- Leads spray liquid from the top of a drone's body down into its tank, past the frame.
- Datum: the tank's flat top, and the neck's upright axis.
- Tank: HDPE, 2.5 mm thick, with a 57 mm hole. The joint must never leak, as electronics lie close by.
- Two frame plates surround the neck with 62 mm holes. The lower one starts 5.1 mm above the tank. The neck is already on the tank when this is lifted in from below.
- A sponge sleeve of 59 mm bore seals neck to shell, from 144 to 166 mm up.
- Cap: female M60 x 4 thread, roof 185 mm up. A gasket squeezed to 1.6 mm and a strainer's 1 mm rim, 57 mm across, lie between roof and neck. The strainer's basket is 51 mm across.
- Hand force on the cap, about 2 N m.
- 100 a year.

A joint that must never leak is best welded, so the neck is HDPE like the tank. Being round, it can be spun to melt itself in. A 56.8 mm spigot centres it in the hole, and a 68 mm flange gives a weld face 5.5 mm wide. The flange is 4 mm thick and stays 1.1 mm below the frame plate.

Above the flange nothing exceeds 60 mm, so the neck passes both plates with 1 mm all round as the tank goes up. It ends 182.4 mm above the tank, which leaves the cap's roof its 2.6 mm for gasket and strainer rim.

The 52 mm bore takes the strainer with 0.5 mm of play a side. The wall is 4 mm, of which a thread of 4 mm pitch takes about 2.5, so some 1.5 mm remain under its root; 2 N m by hand is little for that. Turning from thick-walled pipe needs no mould. The flange sets the pipe's outside, so over half of it goes to chips, at least some 140 g a neck; at 100 a year that much HDPE still costs less than a mould.

The part in CadQuery (millimetres):

```python
"""Filler neck. Its axis is z, and the tank's flat top lies at z = -27."""

import cadquery as cq

TANK_WALL = 2.5
TANK_TOP = -27
FILLER_D = 60
FILLER_BORE = 52
FILLER_FLANGE = 68
FILLER_HOLE = 57
CAP_TOP = 161
CAP_DECK = 3
CAP_SEAL = 1.6
FILLER_TOP = CAP_TOP - CAP_DECK - CAP_SEAL - 1

FILLER_OUTSIDE = [(FILLER_HOLE / 2 - 0.6, TANK_TOP - TANK_WALL), (FILLER_HOLE / 2 - 0.1, TANK_TOP - TANK_WALL + 0.5), (FILLER_HOLE / 2 - 0.1, TANK_TOP), (FILLER_FLANGE / 2, TANK_TOP),
                  (FILLER_FLANGE / 2, TANK_TOP + 4), (FILLER_D / 2, TANK_TOP + 4), (FILLER_D / 2, FILLER_TOP - 1.5), (FILLER_D / 2 - 1.5, FILLER_TOP)]

neck = (
    cq.Workplane("XZ")
    .polyline([*FILLER_OUTSIDE, (FILLER_BORE / 2, FILLER_TOP), (FILLER_BORE / 2, TANK_TOP - TANK_WALL)])
    .close()
    .revolve(360, (0, 0, 0), (0, 1, 0))
)

result = neck
```
